Pulling a car's inside door handle moves a small slider, and this lever turns that movement into a push on the latch's opening lever. It pivots on a 6 mm rivet shoulder, in a gap that suits 1.9 mm sheet, and swings 31°. From the pivot (x level, z up), the opening lever's toe presents its edge at x −5.7, about 15 mm below, and is pushed toward −x with up to 340 N if the latch sticks: a hand's full 150 N acts on the handle's lever, 34 mm from the same pivot. The slider's neck, 4.8 mm wide and 6 mm long, must be able to move from 12.5 to 23.6 mm above the pivot, along a line at 95° from x. It has a lip standing out 1.2 mm on its +x side, along the lower 3 mm, which should keep it captive. A plastic wall almost under the pivot, 19 mm down, is the lever's rest. 300,000 a year, greased.

All contacts lie in one plane, so a flat blank does the job: 1.9 mm S355, pierced and blanked in one die and zinc plated, with no bends. At worst it carries 340 N × 15 mm = 5.1 Nm, which the slider, 12.5 mm above the pivot, brings in as 410 N. That acts 6.4 mm above the slot's lower end, on a strip 4.9 mm wide beside the slot. Even without help from the slot's closed top, the strip sees 410 × 6.4 / (1.9 × 4.9² / 6) = 345 MPa, just under the steel's 355 MPa, so it isn't hardened.

Above the pivot runs a slot 5.1 mm wide and 21 mm long, which gives the slider's neck 0.15 mm each side and its full 11.1 mm of travel. At its lower end the slot is 1.3 mm wider on one side, over 3.6 mm. The slider's lip goes in there, 2.9 mm below the working range, and is trapped as soon as the slider moves up. That saves a separate retainer.

Below the pivot a finger reaches down to the toe. Its front is curved like a gear tooth, so that it keeps pushing level as both levers turn. Its sloping back meets the plastic wall at rest. The pivot hole is 6.2 mm.

The model, in FreeCAD:

```python
"""Release lever. The slider in its slot turns it, and its finger pushes the opening lever's toe.

Drawn flat about the pivot: x is level, y is the brief's z, and the sheet's thickness runs along z.
toe_x and release_at are places in the whole latch; only the 5.7 mm between them in x counts here.
"""

from math import cos, radians, sin, tan

import FreeCAD as App
import Part
from FreeCAD import Vector

gauge = 1.9
play = 0.2
toe_x = 2.8
release_at = Vector(8.5, 44, 0)
shoulder_d = 6
slot_angle, slider_r, neck_w, neck_h = 95, 12.5, 4.8, 6
slider_lift = 11.1
slider_drop = 2.9
slider_lip = 1.2


def outline(*corners):
    """A face through corners (x, y, radius)."""
    points = [Vector(x, y, 0) for x, y, r in corners]
    arcs = []
    for i, (x, y, r) in enumerate(corners):
        corner = points[i]
        back = (points[i - 1] - corner).normalize()
        ahead = (points[(i + 1) % len(points)] - corner).normalize()
        inward = (back + ahead).normalize()
        half = back.getAngle(ahead) / 2
        reach = r / tan(half)
        arcs.append((corner + back * reach, corner + inward * (r / sin(half) - r), corner + ahead * reach))
    edges = []
    for i, (start, middle, end) in enumerate(arcs):
        edges.append(Part.LineSegment(arcs[i - 1][2], start).toShape())
        edges.append(Part.Arc(start, middle, end).toShape())
    return Part.Face(Part.Wire(edges))


def turned(angle, *corners):
    c, s = cos(radians(angle)), sin(radians(angle))
    return [(x * c - y * s, x * s + y * c, r) for x, y, r in corners]


thickness = gauge

face = toe_x + play / 2 - release_at.x
# The finger is curved like a tooth, so that it pushes level, and its back rests on the plastic wall
finger = [(face, -8, 5), (face, -17.7, 8.7), (face + 3.4, -22, 0.8), (6.5, -9, 8)]
w, low, top = neck_w / 2 + 0.15, slider_r - neck_h / 2 - slider_drop - 0.5, slider_r + neck_h / 2 + slider_lift + 0.6
keyhole = [(w + slider_lip + 0.1, low, 1), (w + slider_lip + 0.1, low + 3.6, 0.9), (w, low + 3.6, 0.3)]  # lets the slider's lip through

lever = outline(*turned(slot_angle - 90, (8, -1, 7), (9, 8, 12), (7, 20, 20), (7, 30.5, 5.5), (-7, 29, 6), (-7, -3, 7)), *finger)
slot = outline(*turned(slot_angle - 90, (w, top, 0.7), (-w, top, 0.7), (-w, low, 1), *keyhole))

up = Vector(0, 0, thickness)
result = lever.extrude(up)
result = result.cut(Part.makeCylinder(shoulder_d / 2 + play / 2, thickness))
result = result.cut(slot.extrude(up))

Part.show(result)
```
